Turns a gearmotor's rotation into the fine travel of a slide. The same part serves three places in a fibre splicer, so 24,000 are needed a year.

Distances are from the motor's front face:
- Motor shaft: 3 mm across, ending at 10 mm, with a flat 1 mm from its axis.
- Heads of the motor's screws reach 2.5 mm, 3 mm and more from the axis.
- A brass nut 3.2 mm thick travels along the screw. Over the three places its middle runs from 15.4 to 24.4 mm.
- The slide that carries the nut comes as near as 12.2 mm and has a 4.6 mm clearance hole.
- One motor step is 0.36° and must move the slide by no more than 0.6 µm.
- Thrust: up to 15 N.

A step of 0.36° is a thousandth of a turn, so the pitch may be 0.6 mm at most. M4 × 0.5 is a standard fine thread, gives 0.5 µm a step and passes the 4.6 mm hole. It runs from 13 to 26.2 mm, which covers the nut's whole way, 13.8 to 26 mm.

Behind it is a hub 8 mm across, from 3.2 to 11.7 mm: 0.7 mm clear of the screw heads and 0.5 mm clear of the slide at its nearest. The bore is reamed to 3.03 mm for the shaft. An M2 set screw presses on the shaft's flat; the hub's diameter leaves it 2.5 mm of thread.

Between hub and thread a relief 3.2 mm across and 1.3 mm long lets the threading tool run out. At 15 N it carries only 2 MPa. I turn the part from stainless 303, which cuts freely and runs well in brass.

The part in OpenSCAD (millimetres):

```openscad
// Lead screw.

$fn = 96;

LEAD_HUB = [3.2, 11.7];
LEAD_END = 26.2;
LEAD_D = 4;
HUB_D = 8;
SET_SCREW_Z = 6.6;

SHAFT_D = 3;
SHAFT_BORE = 3.03;
SHAFT_LONG = 10;
LEAD_RELIEF = [3.2, 1.3];
SET_SCREW_D = 2;
SET_SCREW_DEPTH = 3.6;

CHAMFER = 0.4;
eps = 0.01;

module screw() {
    relief_end = LEAD_HUB[1] + LEAD_RELIEF[1];

    difference() {
        rotate_extrude()
            polygon([
                [0, LEAD_HUB[0]],
                [HUB_D / 2, LEAD_HUB[0]],
                [HUB_D / 2, LEAD_HUB[1]],
                [LEAD_RELIEF[0] / 2, LEAD_HUB[1]],
                [LEAD_RELIEF[0] / 2, relief_end],
                [LEAD_D / 2, relief_end],  // M4 x 0.5
                [LEAD_D / 2, LEAD_END - CHAMFER],
                [LEAD_D / 2 - CHAMFER, LEAD_END],
                [0, LEAD_END]
            ]);

        translate([0, 0, LEAD_HUB[0] - eps]) {
            cylinder(d = SHAFT_BORE, h = SHAFT_LONG + 0.1 - LEAD_HUB[0] + eps);
            cylinder(d = SHAFT_D - 0.1, h = SHAFT_LONG + 0.6 - LEAD_HUB[0] + eps);
        }
    }
}

module set_screw() {
    translate([0, -HUB_D / 2 - 0.4, SET_SCREW_Z])
        rotate([-90, 0, 0])
            cylinder(d = SET_SCREW_D, h = SET_SCREW_DEPTH + 0.4);
}

difference() {
    screw();
    set_screw();
}
```
